Beginners fly a 60 g quadcopter into walls at up to 1 m/s. One such piece at each corner keeps the wall off the blades. Dimensions are from the motor's axis and the floor, z up.

- It fits on a round socket of 9.3 mm with a seat at z 7.5. Two barbs, 2.4 mm wide, stand out 0.4 mm, with undersides at z 13.0.
- A key on the socket's outward side is 2 mm wide and reaches 5.85 mm from the axis, up to z 12.8.
- The craft's arm, 2.2 mm thick, meets the socket on the inward side.
- The propeller's tips run at radius 26.5 mm, z 30.3.
- Reach: at most 35 mm from the axis toward either side of the craft.
- Mass under 2 g.
- A pupil fits and removes it without tools, with the propeller off.
- Two-part tools without side actions; 40,000 a year.

It has to snap, flex and weigh almost nothing, which points to moulded PA6.

A rail of 1.7 x 2.5 mm covers the outward 120 degrees at an outer radius of 34.8 mm. That leaves 6.6 mm to the blade tips. The rail lies below the blades, and a peak in its middle rises to z 35.3, past their height.

Three struts, 45 degrees apart, rise from the collar. The parting follows their lower edges, so the tool needs no slides.

The collar is 5.3 mm high and ends 0.2 mm under the barbs. Its 2.4 mm slit straddles the arm and lets it spread over them. Between the outer struts it is thicker, to make room for a keyway with 0.1 mm of play. A lead-in at the bottom finds the barbs.

The low mass costs stiffness: 0.03 J over 6.6 mm is 4.5 N on average, and by estimate a rail on the outer two struts alone carries its peak into the blades. Hit in the middle, conditioned PA6 gives it about 0.6 N/mm, so the peak moves √(2 x 0.03 J / 600 N/m) = 10 mm, 3.4 mm too far.

So a third strut stands in the middle, under the peak, with the side outline of the other two but 3 mm thick. By estimate that brings about 4 N/mm: the rail gives √(2 x 0.03 J / 4000 N/m) = 3.9 mm, and the peak, which tilts by some 20 degrees, 3.9 + 1.7 = 5.6 mm at the blades' height. That leaves 1.0 mm to the blade tips. The strut adds 0.3 g, which makes the mass 1.6 g.

The model, in build123d:

```python
"""Guard."""

import math
from build123d import *

DRAFT = 0.75
LEAN = math.tan(math.radians(DRAFT))
SOCKET_D = 9.3
COLLAR_Z = 7.5
COLLAR_H = 5.3
KEY_W, KEY_OUT, KEY_PLAY = 2, 1.2, 0.1  # keeps the guard from turning
GUARD_R, RAIL_T, RAIL_Z, RAIL_H, RAIL_ARC = 34.8, 1.7, 24.3, 2.5, 120
PEAK_TOP, PEAK_BASE_W, PEAK_TOP_W, PEAK_T = 35.3, 20, 3.8, 1.3
STRUT_ANGLE, STRUT_T, MID_STRUT_T = 45, 2.1, 3  # the thicker middle strut keeps the peak off the blades
STRUT_UNDER = [(7.5, COLLAR_Z), (14.5, 9.3), (22, 13.4), (28, 18.2), (34.2, RAIL_Z + 0.1)]
STRUT_OVER = [(7.5, 12), (13.5, 13.1), (19.5, 15.9), (25.5, 20.1), (33.3, 26.6)]
ROOT_R, ROOT_W = 7.5, 3
COLLAR_D, COLLAR_BORE, COLLAR_SLIT, COLLAR_BACK = 12, SOCKET_D, 2.4, 5.6


def turned(points):
    """A half section through (radius, z) points, to be revolved about z."""
    with BuildSketch(Plane.XZ) as half:
        Polygon(*points, align=None)
    return half.sketch


def strut(thick=STRUT_T):
    """One rising strut of a guard along x, with the boss at its root."""
    inner, top = COLLAR_BORE / 2 + 0.5, RAIL_Z + RAIL_H
    with BuildPart() as part:
        with BuildSketch(Plane.XZ):
            with BuildLine():
                under = Spline(*STRUT_UNDER)
                over = Spline(*STRUT_OVER)
                Polyline(under @ 1, (STRUT_UNDER[-1][0], STRUT_OVER[-1][1]), over @ 1)
                Line(under @ 0, over @ 0)
            make_face()
        extrude(amount=thick, both=True)
        with BuildSketch(Plane.YZ):
            slim = thick / 2 - (top - COLLAR_Z) * LEAN
            Polygon((-thick / 2, COLLAR_Z - 1), (thick / 2, COLLAR_Z - 1), (slim, top), (-slim, top), align=None)
        extrude(amount=GUARD_R, mode=Mode.INTERSECT)
        with BuildSketch(Plane.XY.offset(COLLAR_Z)):
            with Locations((inner, 0)):
                Rectangle(ROOT_R + 0.1 - inner, ROOT_W + thick - STRUT_T, align=(Align.MIN, Align.CENTER))
        extrude(amount=COLLAR_H, taper=DRAFT)
    return part.part


def peak():
    """The guard's peak: a piece of cone that stands on the rail."""
    top, inner = RAIL_Z + RAIL_H, GUARD_R - RAIL_T
    with BuildPart() as part:
        revolve(turned([(inner, top), (GUARD_R, top), (inner + 0.1 + PEAK_T, PEAK_TOP), (inner + 0.1, PEAK_TOP)]), Axis.Z)
        with BuildSketch(Plane.YZ) as face:
            Polygon((-PEAK_BASE_W / 2, top), (PEAK_BASE_W / 2, top), (PEAK_TOP_W / 2, PEAK_TOP), (-PEAK_TOP_W / 2, PEAK_TOP), align=None)
            fillet(face.vertices().group_by(Axis.Y)[-1], 1.5)
        extrude(amount=GUARD_R + 1, mode=Mode.INTERSECT)
    return part.part


def keyway():
    """The room for the socket's key, wider at its mouth."""
    with BuildPart() as part:
        for z, more in ((COLLAR_Z, 0.4), (COLLAR_Z + 0.5, 0), (COLLAR_Z + COLLAR_H, -0.05)):
            with BuildSketch(Plane.XY.offset(z)):
                Rectangle(COLLAR_BORE / 2 + KEY_OUT + KEY_PLAY + more, KEY_W + KEY_PLAY + 2 * more, align=(Align.MIN, Align.CENTER))
        loft(ruled=True)
    return part.part


bore, top = COLLAR_BORE / 2, COLLAR_Z + COLLAR_H
with BuildPart() as guard:
    with BuildSketch(Plane.XZ.rotated((0, 0, -RAIL_ARC / 2))):
        with Locations((GUARD_R - RAIL_T, RAIL_Z)):
            Rectangle(RAIL_T, RAIL_H, align=(Align.MIN, Align.MIN))
    revolve(axis=Axis.Z, revolution_arc=RAIL_ARC)
    add(peak())
    with PolarLocations(0, 2, -STRUT_ANGLE, 4 * STRUT_ANGLE):
        add(strut())
    add(strut(MID_STRUT_T))
    # The collar, with a lead-in for the barbs and a slit that straddles the arm
    revolve(turned([(bore + 0.3, COLLAR_Z), (COLLAR_D / 2, COLLAR_Z), (COLLAR_D / 2 - COLLAR_H * LEAN, top), (bore, top), (bore, COLLAR_Z + 0.5)]), Axis.Z)
    with BuildSketch(Plane.XY.offset(COLLAR_Z)):
        Rectangle(COLLAR_D, COLLAR_SLIT, align=(Align.MAX, Align.CENTER))
        with Locations((-COLLAR_BACK, 0)):
            Rectangle(2, COLLAR_D, align=(Align.MAX, Align.CENTER))
    extrude(amount=COLLAR_H, taper=-DRAFT, mode=Mode.SUBTRACT)
    # Between the outer struts the collar is thick, and has the keyway
    with BuildSketch(Plane.XZ.rotated((0, 0, -STRUT_ANGLE))):
        Polygon((bore + 0.6, COLLAR_Z), (ROOT_R - 0.1, COLLAR_Z), (ROOT_R - 0.1 - COLLAR_H * LEAN, top), (bore + 0.6, top), align=None)
    revolve(axis=Axis.Z, revolution_arc=2 * STRUT_ANGLE)
    add(keyway(), mode=Mode.SUBTRACT)

result = guard.part
```
